A drone's folding arm swings on a link 10 mm thick, bored 10 mm, that turns on an 8 mm stainless pin in an aluminium fork whose slot is 12.2 mm wide. The link needs a bearing at each face, 2,400 a year in all: on one side a stainless sleeve, 12 mm outside and 8 mm inside, with a 0.3 mm chamfer round its end, presses with 1,800 N, and on the other the fork's cheek takes that force. The friction should be steady, about 3 N m, so that a folded arm stays where it is put through rain, dust and spray.

The bearing has two jobs, to guide the pin and to act as a friction disc, so I turn a flanged bush in phosphor bronze. It runs against stainless steel and aluminium without seizing. In the wet, though, bronze makes the aluminium it touches corrode, so the bushes go in with waterproof grease on barrel and flange. At each yearly service they stay in the link, and only the flanges' faces are greased afresh.

The flange is 14 mm across and 1 mm thick. Two of them bring the link to 12 mm, which leaves 0.2 mm in the slot. The spring force presses on the sleeve's side with 36 MPa and on the wider cheek side with 18 MPa. At a friction coefficient of 0.15, usual for greased bronze, the two faces together give 0.15 x 1,800 N x (4.9 + 5.5 mm) = 2.8 N m. Run dry, the coefficient can reach 0.3 and the friction 5.6 N m, so the grease also keeps it steady.

The barrel is 10.04 mm for a press fit, with a 0.4 mm lead-in. It is 4.8 mm long, so two bushes pressed in from both sides do not meet. The bore is 8.1 mm, which leaves room for it to close a little when pressed.

The model, in FreeCAD:

```python
"""Hinge bush."""

import FreeCAD as App
import Part
from FreeCAD import Vector


def turned(outside, inside):
    """A body of revolution about z. Both profiles are (diameter, z), from the bottom up."""
    points = [Vector(d / 2, 0, z) for d, z in [*outside, *inside[::-1]]]
    face = Part.Face(Part.makePolygon(points + points[:1]))
    return face.revolve(Vector(0, 0, 0), Vector(0, 0, 1), 360)


PIN_D = 8
BUSH_D = 10
BUSH_FLANGE, BUSH_BORE, BUSH_L = (14, 1), PIN_D + 0.1, 4.8
BUSH_PROFILE = (
    [(BUSH_D - 0.6, -BUSH_L), (BUSH_D + 0.04, 0.4 - BUSH_L), (BUSH_D + 0.04, 0), (BUSH_FLANGE[0], 0), BUSH_FLANGE],
    [(BUSH_BORE, -BUSH_L), (BUSH_BORE, BUSH_FLANGE[1])],
)

result = turned(*BUSH_PROFILE)
Part.show(result)
```
